A plastic caster wheel on a robotic mower spins directly on this pin at some 80 rpm, under knocks of up to 100 N, in wet grass and grit. The pin crosses two fork cheeks with 6.2 mm holes, whose middles lie 14.5 mm and outer faces 16.2 mm from the wheel's middle plane; the wheel's bore narrows to 6.16 mm at that plane. It has to stay in place and still come out for cleaning, at 60,000 a year.

The wheel's bore is narrowest in its middle, so the load lands there: 50 N × 14.5 mm on a 6 mm pin of 21 mm³ is 34 MPa. That is low for stainless 304, which also gives the plastic bore a smooth surface that doesn't rust.

A 10 mm head, 2 mm thick, holds one end. At the other a standard 5 mm retaining clip sits in a groove 0.75 mm wide, which starts 32.8 mm from the head. The cheeks measure 32.4 mm over their outer faces, so the pin keeps about 0.4 mm of play and never squeezes them onto the wheel. The clip pulls off for cleaning.

The shank is 35.7 mm long and ends in a small bevel that finds the holes. One blow forms the head and the groove is rolled, so nothing is turned.

The model, in CadQuery:

```python
"""Caster axle."""

import cadquery as cq

CHEEK_X = (12.4, 16.6)
AXLE_HEAD = CHEEK_X[1] - 0.25  # from the fork's middle to the head of its axle


def turn(profile):
    """Revolves (radius, z) corners about the z axis."""
    return cq.Workplane("XZ").polyline(profile).close().revolve(360, (0, 0), (0, 1))


def caster_axle_profile():
    """z = 0 is under the head."""
    return [(0, -2), (4.6, -2), (5, -1.6), (5, 0), (3, 0), (3, 2 * AXLE_HEAD + 2.5), (2.5, 2 * AXLE_HEAD + 3), (0, 2 * AXLE_HEAD + 3)]


axle = turn(caster_axle_profile()).cut(
    turn([(2.5, 2 * AXLE_HEAD + 0.1), (4, 2 * AXLE_HEAD + 0.1), (4, 2 * AXLE_HEAD + 0.85), (2.5, 2 * AXLE_HEAD + 0.85)])
)

result = axle
```
